A small gearmotor spins a ball-handling roller through a plastic gear ring. The ring is too soft to be fixed straight to the motor's shaft, so a part is needed between them.

Distances are along the shaft from the gearhead's mounting face.
- Shaft: 3 mm in diameter, ends at 13, with a flat 0.5 mm deep from 3 to its end.
- Screw heads in the bracket reach out to 4.
- Gear ring: 10 mm bore, 4 mm wide, must run at 10.5 to 14.5.
- A fixed wall stands at 16.
- The roller's own gear has a 13 mm hub on a parallel axis 18.65 mm away; stay within 12 mm of the shaft's axis.
- Torque: 0.012 N m lasting, 0.03 N m at peak, at 2,700 rpm.
- It must come off the shaft for repairs. The ring may stay on it for good.

Six a year are wanted.

Two joints matter: a permanent one to the soft ring and a removable one to the shaft. Metal serves both, and 7075 turned from bar holds a small thread well.

The ring's seat is knurled, 10.05 mm across and 4 mm long, so the 10 mm bore is pressed on with 0.05 mm of grip. At peak torque the seat passes only 0.03 / 0.005 = 6 N. Behind it the body steps up to 13 mm, a shoulder that sets the ring's place.

The body is 5.5 mm long and ends 5 mm from the gearhead, 1 mm clear of the screw heads. The 3 mm bore therefore holds 8 mm of shaft. An M2 set screw at mid-body bears on the flat, which lies 1 mm off the axis and takes 0.03 / 0.001 = 30 N sideways at peak. The 13 mm diameter gives that screw about 5 mm of metal to run in.

The model, in CadQuery:

```python
"""Gear hub. z = 0 is the ring's end, 14.5 mm from the gearhead's face, and z runs toward the gearhead."""

import cadquery as cq

GEAR_W = 4
GEAR_HUB_D = 13
GEAR_HUB_L = 5.5
GEAR_BORE, GEAR_GRIP = 10, 0.05  # the motor's acetal gear is pressed on the knurled seat of a metal hub
GEAR_SEAT_D = GEAR_BORE + GEAR_GRIP
SET_SCREW_D = 2
SET_SCREW_Z = GEAR_W + GEAR_HUB_L / 2  # the set screw runs in metal, with thread lock, and bears on the shaft's flat
SPIN_SHAFT_D = 3
SMALL_LEAD_IN = 0.3

seat = cq.Workplane("XY").circle(GEAR_SEAT_D / 2).extrude(GEAR_W).faces("<Z").edges().chamfer(SMALL_LEAD_IN)
hub = cq.Workplane("XY", origin=(0, 0, GEAR_W)).circle(GEAR_HUB_D / 2).extrude(GEAR_HUB_L)
set_screw_hole = (
    cq.Workplane("YZ", origin=(GEAR_HUB_D / 2, 0, SET_SCREW_Z))
    .circle(SET_SCREW_D / 2)
    .extrude(-(GEAR_HUB_D / 2 - 0.5))
)

result = (
    seat.union(hub)
    .faces(">Z")
    .workplane(origin=(0, 0, 0))
    .hole(SPIN_SHAFT_D)
    .faces(">Z")
    .edges()
    .chamfer(SMALL_LEAD_IN)
    .cut(set_screw_hole)
)
```
